- Holds an infrared emitter in a hand-sensing toy drone and lets its light out forwards only; stray light would blind the receivers nearby.
- Emitter: lens 2.9 mm across, 4.5 mm high from its base, with a base flange 3.2 mm across and 0.6 mm thick. Two 0.45 mm square legs, 2.54 mm apart, leave backwards.
- Four places per drone: a round-bottomed bed 4.8 mm wide and 6 mm long, open upward, with a lip behind and a hood in front. A stop sits 2.6 mm above the bed's axis.
- One place: a collar 5.4 mm across and 0.9 mm high, round a 4 mm hole in the floor. There the emitter hangs on its own legs.
- The same part serves all five, so 1,000,000 are needed a year.
- It must stay put when the toy is caught or bumped, without glue.

Holding without glue calls for something soft, and blocking infrared calls for carbon black, as many black dyes let it through, so this is a moulded TPE cup coloured with carbon black. It is 5.2 mm across: squeezed by 0.4 mm in the 4.8 mm bed, yet free in the 5.4 mm collar. Its 6 mm length fills the bed between lip and hood.

The emitter goes in from the front, legs first. The 2.7 mm bore grips the 2.9 mm lens, and a wider pocket takes the flange. The seat is 4.8 mm deep, so the lens ends 0.3 mm behind the front face.

Behind the seat stands a 1.2 mm wall that stops light going backwards. Its only openings are two 0.45 mm holes, which close on the corners of the square legs. Both ends are chamfered by 0.3 mm for pushing into place. The flange's pocket is an undercut, but the soft wall stretches off the core, so a two-plate mould is enough.

The part in FreeCAD (millimetres):

```python
"""Sleeve."""

import FreeCAD as App
import Part
from FreeCAD import Vector

SLEEVE_D, SLEEVE_L, SLEEVE_SEAT = 5.2, 6, 4.8  # a black cup, shut behind the emitter
LENS_GRIP = 0.2
LEG_HOLE_D = 0.45
LENS_D = 2.9
FLANGE_D = 3.2
FLANGE_H = 0.6
LEG_PITCH = 2.54
EMITTER_LEGS = (LEG_PITCH / 2, -LEG_PITCH / 2)
legs = EMITTER_LEGS

bore = (LENS_D - LENS_GRIP) / 2
points = [(0, -SLEEVE_L), (SLEEVE_D / 2 - 0.3, -SLEEVE_L), (SLEEVE_D / 2, 0.3 - SLEEVE_L), (SLEEVE_D / 2, -0.3), (SLEEVE_D / 2 - 0.3, 0),
          (bore + 0.3, 0), (bore, -0.3), (bore, FLANGE_H + 0.3 - SLEEVE_SEAT), (FLANGE_D / 2, FLANGE_H - SLEEVE_SEAT), (FLANGE_D / 2, -SLEEVE_SEAT), (0, -SLEEVE_SEAT)]
profile = Part.Face(Part.makePolygon([Vector(x, 0, z) for x, z in points + points[:1]]))
cup = profile.revolve(Vector(0, 0, 0), Vector(0, 0, 1), 360)
for y in legs:
    cup = cup.cut(Part.makeCylinder(LEG_HOLE_D / 2, SLEEVE_L - SLEEVE_SEAT, Vector(0, y, -SLEEVE_L)))

result = cup
Part.show(result)
```
